At each end of a shear the blade carrier slides between a rear way and a front bar, which keeps it from tipping forward. Design the front bar. Heights are from the floor.

- Spacers on the way, 40 mm wide and 60 high, hold it off at heights 500 and 974. Behind each the way has two M10 threads, one 30 mm above the other.
- A bronze liner, 40 x 250 mm, runs on its rear face. The liner's middle moves between 678 and 809.
- Forward thrust: at most the whole cutting force, 6.1 kN.
- Grease must enter from the machine's inner side and reach the liner's groove, 72 mm up and down from its middle, with the carrier lowered.
- A hold-down passes 29 mm in front of the running face and rises to 955.
- A rod guide and a side guard are welded on.
- Both ends should share one part: 200 a year.

The bar is a beam between two spacers, with a running face on one side and moving parts close in front. I make it from S355 flat bar, 40 x 30 mm and 534 long, so that it ends flush with both spacers. The running face is milled last, down to a thickness of 25 mm, because welding on the guide and guard would bend it.

With the full 6.1 kN in the middle of the 474 mm between screw pairs, bending gives 6,100 x 474 / 4 / 4,167 mm³ = 173 MPa. S355 bears that, but the same load would bow the bar by 6,100 x 474³ / (48 x 210,000 x 52,083 mm⁴) = 1.2 mm, or 0.3 mm with both ends held fast, and the blades are set only 0.07 mm apart. At the full 6.1 kN the bar is thus too soft for a clean cut. The side guard must therefore become a rib: 12 mm thick, 90 mm deep and welded on along the bar's whole length, with a hole over the grease plug. It stands beside the hold-down's end, not in its way. Alone it has 12 x 90³ / 12 = 729,000 mm⁴, 14 times as much as the bar, which brings the bow down to 0.09 mm, or 0.02 mm with both ends held fast. The 6.1 kN is an upper bound: how far bar and rib bow and twist under the true thrust adds to the blade gap and has to be tested.

At 25 mm thick it clears the hold-down by 4 mm. At the upper spacer the hold-down would strike a proud screw head, so the heads sit in counterbores 11 mm deep.

Grease enters at height 690, within the lowered liner's groove, and leaves through a 4 mm hole. The cross hole is threaded at both sides: a nipple goes on the inner side and a plug on the outer, so one bar fits left and right.

The part in build123d (millimetres):

```python
"""Keep bar. z = 0 is the middle of the lower spacer, 500 above the floor; y = 0 is the front face, and the running face looks to +y."""

from math import radians, sin, tan
from build123d import *

SIDES = (-1, 1)
FRONT = (0, -1, 0)
REAR = (0, 1, 0)
UP = (0, 0, 1)
CUT = Mode.SUBTRACT
CLEAR = {4: 4.5, 5: 5.5, 6: 6.6, 8: 9, 10: 11, 12: 13.5, 16: 17.5}
NIPPLE_PITCH = 1
TABLE_Z = 827
WAY_W = 40
GREASE_Z = 690
GREASE_D = 4
CUT_RISE = 114  # the carrier's table rises so far from TABLE_Z to the top of the stroke
KEEP_T, KEEP_BLOCK, KEEP_CLEAR, KEEP_HOLES, KEEP_SINK = 25, 60, 3, (-15, 15), (18, 11)
KEEP_ZS = (500, TABLE_Z + CUT_RISE + KEEP_CLEAR + KEEP_BLOCK / 2)
KEEP_TOP = KEEP_ZS[1] + KEEP_BLOCK / 2


def outline(points):
    """A face through the points; a third number rounds that corner."""
    corners, turns = [Vector(*p[:2]) for p in points], []
    for k, (point, corner) in enumerate(zip(points, corners)):
        if len(point) == 2 or not point[2]:
            turns.append([corner])
            continue
        back, on = (corners[k - 1] - corner).normalized(), (corners[(k + 1) % len(corners)] - corner).normalized()
        half, r = radians(back.get_angle(on)) / 2, point[2]
        turns.append([corner + back * (r / tan(half)), corner + (back + on).normalized() * (r / sin(half) - r), corner + on * (r / tan(half))])
    edges = []
    for turn, following in zip(turns, turns[1:] + turns[:1]):
        if len(turn) == 3:
            edges.append(Edge.make_three_point_arc(*turn))
        if (following[0] - turn[-1]).length > 1e-6:
            edges.append(Edge.make_line(turn[-1], following[0]))
    return Face(Wire(edges))


def rect(u0, u1, v0, v1, r=0):
    return outline([(u0, v0, r), (u1, v0, r), (u1, v1, r), (u0, v1, r)])


def prism(sketch, axis, start, end, mode=Mode.ADD):
    """Extrudes the sketch along an axis. It is drawn in (y, z) for x, in (x, z) for y, in (x, y) for z."""
    plane = {"x": Plane.YZ.offset(start), "y": Plane.XZ.offset(-end), "z": Plane.XY.offset(start)}[axis]
    extrude(plane * sketch, amount=end - start, dir=plane.z_dir, mode=mode)


def at(place, along=UP, across=None):
    """The place of a copy whose z points along, and whose x points across."""
    return Location(Plane(place, x_dir=across, z_dir=along))


def drill(places, along, d, depth, bore=None, sink=None, blind=False):
    """Holes from the places; bore is a counterbore (d, depth), sink a countersink's diameter; a blind hole ends in the drill's point."""
    mouth = [(bore[0] / 2, 0), (bore[0] / 2, bore[1]), (d / 2, bore[1])] if bore else [(sink / 2, 0), (d / 2, (sink - d) / 2)] if sink else [(d / 2, 0)]
    tool = Solid.revolve(Plane.XZ * outline([(0, 0), *mouth, (d / 2, depth), (0, depth + 0.3 * d * blind)]), 360, Axis.Z)
    add([at(place, along) * tool for place in places], mode=CUT)


with BuildPart() as p:
    prism(rect(-WAY_W / 2, WAY_W / 2, 0, KEEP_T), "z", -KEEP_BLOCK / 2, KEEP_TOP - KEEP_ZS[0])
    drill([(0, 0, z + k - KEEP_ZS[0]) for z in KEEP_ZS for k in KEEP_HOLES], REAR, CLEAR[10], KEEP_T, bore=KEEP_SINK)
    z = GREASE_Z - KEEP_ZS[0]
    for s in SIDES:  # M8 x 1 for a nipple on the inner side and a plug on the outer
        drill([(s * WAY_W / 2, KEEP_T / 2, z)], (-s, 0, 0), 8 - NIPPLE_PITCH, WAY_W / 2, bore=(8, 10))
    drill([(0, KEEP_T, z)], FRONT, GREASE_D, KEEP_T / 2)

result = p.part
```
